Inside a robot's swivelling eyeball of 119 mm inner radius, this piece carries the front dome and two cameras on the tilt axis; 2,000 a year. From the ball's centre, with x along the tilt axis, y up and z along the gaze, it takes a servo horn with its face at x = 19 (four M2.5 screws on a 14 mm circle) and a 9 mm flanged ball bearing at x = -24, with the servo between them, the dome's four screw bosses at x = ±80, y = ±30, z = 63, a 32 mm square colour camera board with its back at z = 92.4 and holes 28 mm apart, and a 90 x 25 x 25 mm depth camera, half-round at both ends, with its back at z = 69.5, centred at y = 47, with M3 threads at x = ±22.5. The leads of both cameras and of the light ring in the dome run back through the piece. The ball weighs 0.5 kg, and if someone holds it the servo stalls at 1.5 N m.

Two cameras, a dome and two pivots have to keep their places to each other, so they share one moulding. PA6-GF30 is stiff enough for that in thin walls.

A 3 mm plate at z = 60 reaches out to the dome's four screws, with two windows that save weight and two ribs, 8 mm deep, across its back. Two cheeks run back to the tilt axis, 26 mm wide there and 50 mm at the plate. At the stall the horn cheek sees 1.5 N m on a 3 x 26 mm section with two screw holes, about 5 MPa. The bearing's seat is reamed to 8.95 mm for a press fit.

A hollow pedestal, 40 mm square at its foot, lifts the colour camera to z = 92.4, and its screws cut their own threads in 1.8 mm holes. Two hollow posts carry the depth camera, screwed from behind. The light ring's lead passes through a 12 mm hole in the plate at y = 30, the colour camera's through a 20 mm hole in the top of its pedestal, and the depth camera's through the window on the horn's side.

The model, in build123d:

```python
"""Cradle. It carries the dome and both cameras, on the tilt servo's horn and a bearing."""

import math
from build123d import *

DRAFT = 0.6
TILT_HORN = 19
HORN_PCD = 14
PLATE_Z = 60
CAMERA_Z = 92.4
DEPTH_Y = 47
DEPTH_Z = 69.5
DOME_SCREW = (80, 30)
CAMERA_HOLES = 28
UP = (Align.CENTER, Align.CENTER, Align.MIN)
SUB = Mode.SUBTRACT


def polar(r, degrees):
    return r * math.cos(math.radians(degrees)), r * math.sin(math.radians(degrees))


def corners(x, y):
    return [(sx * x, sy * y) for sy in (-1, 1) for sx in (1, -1)]


def lean(depth, degrees=DRAFT):
    return depth * math.tan(math.radians(degrees))


def facing(at, way):
    """A place whose z points along way."""
    return Location(Plane(at, z_dir=way))


def outline(*points, plane=Plane.XZ):
    """A closed outline. A point (x, y, r) is reached on an arc, anticlockwise if r is positive."""
    with BuildSketch(plane) as sketch:
        with BuildLine():
            for a, b in zip(points, points[1:] + points[:1]):
                RadiusArc(a[:2], b[:2], -b[2]) if len(b) > 2 else Line(a[:2], b[:2])
        make_face()
    return sketch.sketch


def rod(d, z0, z1, at=(0, 0), mode=Mode.ADD):
    with Locations((*at, min(z0, z1))):
        Cylinder(d / 2, abs(z1 - z0), align=UP, mode=mode)


def boss(d, root, tip, at=(0, 0), mode=Mode.ADD, draft=DRAFT):
    """A drafted round boss or core, d across at its tip."""
    radii = (d / 2 + lean(abs(tip - root), draft), d / 2)
    with Locations((*at, min(root, tip))):
        Cone(*(radii if tip > root else radii[::-1]), abs(tip - root), align=UP, mode=mode)


def bore(d, at, way, depth):
    """A hole that enters at a point and runs along way."""
    with Locations(facing(at, way)):
        Cylinder(d / 2, depth, align=UP, mode=SUB)


HORN_AT = [polar(HORN_PCD / 2, a) for a in range(45, 360, 90)]
DEPTH_SCREW_AT = [(-22.5, DEPTH_Y), (22.5, DEPTH_Y)]
IDLE_X, EYE_BEARING_D = -24, 8.95  # inner face of the cradle's bearing cheek; the seat of an F684 bearing
CRADLE_HOLES = [*((2.9, (TILT_HORN + 4, *at), (-1, 0, 0), 5) for at in HORN_AT), (EYE_BEARING_D, (IDLE_X - 4, 0, 0), (1, 0, 0), 5)]
holes = CRADLE_HOLES

x, y = DOME_SCREW
face = PLATE_Z + 3
with BuildPart() as cradle:
    with BuildSketch(Plane.XY.offset(PLATE_Z)):
        Polygon((-x - 7, -y - 7), (x + 7, -y - 7), (x + 7, y + 5), (46, DEPTH_Y + 14), (-46, DEPTH_Y + 14), (-x - 7, y + 5), align=None)
        fillet(vertices(), 6)
        with Locations((-52, 0), (52, 0)):
            RectangleRounded(36, 40, 6, mode=SUB)
    extrude(amount=3)
    with BuildSketch(Plane.XY.offset(PLATE_Z)):  # ribs
        with Locations((0, -23.5), (0, 23.5)):
            Rectangle(2 * x + 8, 2)
    extrude(amount=-8, taper=1.5)
    with BuildSketch(Plane.XY.offset(face)):  # pedestal of the colour camera
        RectangleRounded(40, 40, 4)
    extrude(amount=CAMERA_Z - face, taper=1.5)
    with BuildSketch(Plane.XY.offset(PLATE_Z)):
        RectangleRounded(35.4, 35.4, 2)
    extrude(amount=CAMERA_Z - 4.4 - PLATE_Z, taper=1.5, mode=SUB)
    boss(20, CAMERA_Z - 5, CAMERA_Z, mode=SUB, draft=1.5)
    horn_cheek = (TILT_HORN, -14), (TILT_HORN + 3, -14), (TILT_HORN + 3, 10), (TILT_HORN + 4.1, PLATE_Z), (TILT_HORN, PLATE_Z)
    idle_cheek = (IDLE_X - 3, -14), (IDLE_X - 0.4, -14), (IDLE_X + 1.1, PLATE_Z), (IDLE_X - 3, PLATE_Z)
    for section in (horn_cheek, idle_cheek):
        with BuildPart():
            extrude(outline((-13, 0), (13, 0, 13), (25, PLATE_Z), (-25, PLATE_Z), plane=Plane.YZ), amount=30, both=True)
            extrude(outline(*section), amount=30, both=True, mode=Mode.INTERSECT)
    for at in DEPTH_SCREW_AT:  # pedestals of the depth camera
        boss(12, face, DEPTH_Z, at, draft=1.5)
        boss(7, PLATE_Z, DEPTH_Z - 3, at, SUB, draft=1.5)
        rod(3.4, DEPTH_Z - 3, DEPTH_Z, at, SUB)
    for d, points in ((3.3, corners(x, y)), (12, [(0, 30)])):
        for at in points:
            rod(d, PLATE_Z, face, at, SUB)
    for at in corners(CAMERA_HOLES / 2, CAMERA_HOLES / 2):
        rod(1.8, CAMERA_Z - 5, CAMERA_Z, at, SUB)
    for hole in holes:
        bore(*hole)

result = cradle.part
```
